Each finger of a small parallel gripper is a stack of two of these parts, so an arm takes four and a year's production 8,000. The finger hangs on two M3 pivot screws: a front one, and a rear one 9 mm further out and 20 mm behind it. With the gripper shut, the front pivot lies 6.5 mm from the centre line, where the two fingertips must meet in soft caps with 1.2 mm walls; a cap is 17 mm long, has a 7 mm bore, is stretched on from the front and must not slip off. Gripping a 50 mm cube with the servo stalled, a finger presses with 57 N, 27.5 mm ahead of the front pivot.

Two flat plates side by side give a 5.3 mm thick finger without any machining of the outline. Each is laser-cut from 2.66 mm 5052 and anodised black. One shape serves both hands, because a flat plate can be turned over.

The pad face stands 5.3 mm inward of the front pivot. With the cap's 1.2 mm that makes 6.5 mm, so the tips meet on the centre line.

Behind the pad the finger narrows to 5.6 mm. The cap closes round this neck and is held by the wider tip; corners of 2 mm radius keep it from tearing.

The neck is also the weakest section. With 57 N at a lever of 23 mm, the two plates together see about 47 MPa, far below the alloy's yield of some 190 MPa. The pivot holes are drilled to 3.1 mm, since play there shows at the tip.

CAD program (CadQuery, mm):

```python
"""Finger plate."""

import math
import cadquery as cq

LINK_T = 2.66  # gripper plates
MODULE = 1.5
TEETH = 18
CRANK_X = MODULE * TEETH / 2
CRANK_Z = 84
GUIDE_X = 4.5
GUIDE_Z = 104
GUIDE_END_R = 3.75
PIVOT_D = 3.1
FINGER_HEEL = (CRANK_X - GUIDE_X, CRANK_Z - GUIDE_Z)
FINGER_HEEL_R, FINGER_IN, FINGER_OUT = 4.5, -1.8, 3.8
FINGER_PAD = [(FINGER_OUT, 30), (-1, 33.3), (-5.3, 29.5), (-5.3, 24.5), (FINGER_IN, 19.5)]


def polar(r, degrees):
    return (r * math.cos(math.radians(degrees)), r * math.sin(math.radians(degrees)))


def finger_outline():
    """Origin on the front pivot, x outward, y ahead."""
    x, y = FINGER_HEEL
    lean = math.degrees(math.atan2(x, -y))
    dx, dy = polar(FINGER_HEEL_R, lean)
    return (
        cq.Workplane("XY")
        .moveTo(x + dx, y + dy)
        .lineTo(FINGER_OUT, 2.5)
        .polyline(FINGER_PAD, includeCurrent=True)
        .lineTo(FINGER_IN, 4.5)
        .lineTo(-GUIDE_END_R - 0.7, 0.3)
        .lineTo(x - dx, y - dy)
        .threePointArc((x + dy, y - dx), (x + dx, y + dy))
        .close()
    )


finger = (
    finger_outline()
    .extrude(LINK_T)
    # every corner but the two where the heel's arc begins and ends
    .edges("|Z")
    .filter(lambda e: e.Center().y > 0)
    .fillet(2)
    .pushPoints([(0, 0), FINGER_HEEL])
    .circle(PIVOT_D / 2)
    .cutBlind(LINK_T)
)

result = finger
```
